- Lower of two plates that tie a drone's six arms together at the centre.
- Datum: body centre; arms every 60°, the first on +x.
- Each arm root sits on top, with M4 threads 120, 144 and 168 mm out, 35 each side of its centre line. Two 5 mm locating pins, 1.8 long, stand 106 and 168 out.
- At full thrust each arm pulls outward on this plate with 3.1 kN.
- Leg sockets bolt up from below through the 144 and 168 rows of the four arms off the x axis. Their flanges reach 190 out.
- A circuit board stands above the plate on three clinched posts for 4.2 mm holes, 55 out at 30°, 150° and 270°.
- Cable plugs need 32 mm holes at (0, 0) and (0, 75). Two antenna leads rise between the arms at (±148, 70).
- The cover's inside is 183 out on the x axis and 204 on the other arms.
- Damp, with some spray. 300 a year.

The main load lies in the plate's own plane, so a flat laser-cut sheet does it, with no tool to pay for. I take 2 mm 6061-T6, anodised. Even if 3.1 kN crossed only an 84 mm strip less two screw holes, that is 3,100 / (75 × 2) = 21 MPa, far below yield.

Each arm is located by a 5.2 mm round hole at its outer pin and a slot of 6.4 by 5.2 mm at its inner one. The slot lies along the arm, so it fixes the heading without fighting the spacing of the pins. The screw holes are 4.5 mm and only clamp.

The two lobes on the x axis reach 177 mm. The four that carry leg sockets reach 192, to back up the flanges. Five 30 mm windows between the arms save weight. The antenna leads need none of them: they rise outside the plate's waist, 11 mm from its edge.

CAD program (CadQuery, mm):

```python
"""Bottom plate. Its underside is at z = 0, which is 27 mm below the body's centre."""

import math
import cadquery as cq

ARMS = 6
SIDE_ARMS = (0, 3)
CLEAR = {3: 3.4, 4: 4.5, 5: 5.5, 6: 6.6}  # clearance holes; each screw that goes into a metal thread without a lock nut gets thread locker
PLATE_T = 2
ROOT_SCREW_X = (120, 144, 168)
ROOT_SCREW_Y = 35
SPIGOT_X, SPIGOT_D = (106, 168), 5  # two spigots set each stub on the bottom plate
PLATE_REACH, PLATE_LOBE_HALF, PLATE_WAIST, SOCKET_LOBE_REACH, SOCKET_LOBE_HALF = 177, 42, 142, 192, 46
WINDOW_R, WINDOW_D = 100, 30
POWER_BOARD_POST_R = 55
GROMMET_AT = ((0, 0), (0, 75))
GROMMET_HOLE = 32


def sin(a):
    return math.sin(math.radians(a))


def cos(a):
    return math.cos(math.radians(a))


def turned(x, y, a):
    return x * cos(a) - y * sin(a), x * sin(a) + y * cos(a)


def root_screws():
    return [(x, s * ROOT_SCREW_Y) for x in ROOT_SCREW_X for s in (1, -1)]


def plate_outline():
    corners = []
    for k in range(ARMS):
        reach = PLATE_REACH if k in SIDE_ARMS else SOCKET_LOBE_REACH
        half = PLATE_LOBE_HALF if k in SIDE_ARMS else SOCKET_LOBE_HALF
        corners += [turned(reach, -half, 60 * k), turned(reach, half, 60 * k), turned(PLATE_WAIST, 0, 60 * k + 30)]
    return corners


def board_posts():
    return [turned(POWER_BOARD_POST_R, 0, a) for a in (30, 150, 270)]


def from_axis(edge):
    return math.hypot(edge.Center().x, edge.Center().y)


def make_bottom_plate():
    plate = cq.Workplane("XY").polyline(plate_outline()).close().extrude(PLATE_T)
    # waists between the arms, then the lobe corners
    plate = plate.edges("|Z").filter(lambda e: from_axis(e) < PLATE_WAIST + 1).fillet(30)
    plate = plate.edges("|Z").filter(lambda e: from_axis(e) > PLATE_REACH).fillet(6)

    screws = [turned(x, y, 60 * k) for k in range(ARMS) for x, y in root_screws()]
    windows = [turned(WINDOW_R, 0, a) for a in (30, 150, 210, 270, 330)]
    return (
        plate
        .pushPoints(screws).circle(CLEAR[4] / 2).cutThruAll()
        .polarArray(SPIGOT_X[1], 0, 360, ARMS).circle(SPIGOT_D / 2 + 0.1).cutThruAll()
        .polarArray(SPIGOT_X[0], 0, 360, ARMS).slot2D(SPIGOT_D + 1.4, SPIGOT_D + 0.2).cutThruAll()
        .pushPoints(windows).circle(WINDOW_D / 2).cutThruAll()
        .pushPoints(GROMMET_AT).circle(GROMMET_HOLE / 2).cutThruAll()
        .pushPoints(board_posts()).circle(2.1).cutThruAll()  # self-clinching M3 standoff
    )


result = make_bottom_plate()
```
